A 940 mm fan pushes air through the radiator of a generator set, and a ring round the blade tips must keep that air from slipping back. It belongs in a 976 mm hole in a 2 mm steel sheet; from the sheet's radiator-side face, the tips reach 22 mm toward the engine and 52 mm toward the radiator, the fan guard's wires cross the opening 38 mm out on the engine side, the radiator core begins 85 mm away on the other, and a flange and one more guard wire round the ring leave 980 mm free. Eighty are needed a year, for a fan that turns at 1,425 rpm in dusty air and whose axis is shifted up to 10 mm up or down to tighten its belts.

The fan's axis moves, so the gap at the tips can't be as small as the airflow would like. A ring 976 mm outside and 972 mm inside leaves 16 mm all round, and still 6 mm when the belts are at the end of their adjustment. With less than 10 mm the blades could strike it.

The ring is 100 mm long: 30 mm toward the engine and 70 mm toward the radiator. It covers the tips by 8 mm and 18 mm, and ends 8 mm short of the wires that cross the opening and 15 mm short of the core. The flange and the wire round it stay 2 mm clear.

I make it from a laser-cut strip of 2 mm sheet, about 3.06 m long, rolled and welded at the seam. A ring this thin is easily pushed out of round, but the hole in the sheet fits its outside and holds it to shape once it is welded in. Paint comes after that weld.

The model, in FreeCAD:

```python
"""Shroud ring, about the y axis. y points toward the radiator, and the sheet's radiator-side face lies at y = 1660."""

import FreeCAD as App
import Part
from FreeCAD import Vector

RADIATOR_Y = (1660, 1900)
SHROUD_D = 976
SHROUD_COLLAR = 30
Y = Vector(0, 1, 0)


def sleeve(outer, inner, span, way):
    base = way * span[0]
    length = span[1] - span[0]
    return Part.makeCylinder(outer / 2, length, base, way).cut(Part.makeCylinder(inner / 2, length, base, way))


outer = SHROUD_D
inner = SHROUD_D - 4
span = (RADIATOR_Y[0] - SHROUD_COLLAR, RADIATOR_Y[0] + 70)
way = Y

ring = sleeve(outer, inner, span, way)

result = ring
Part.show(result)
```
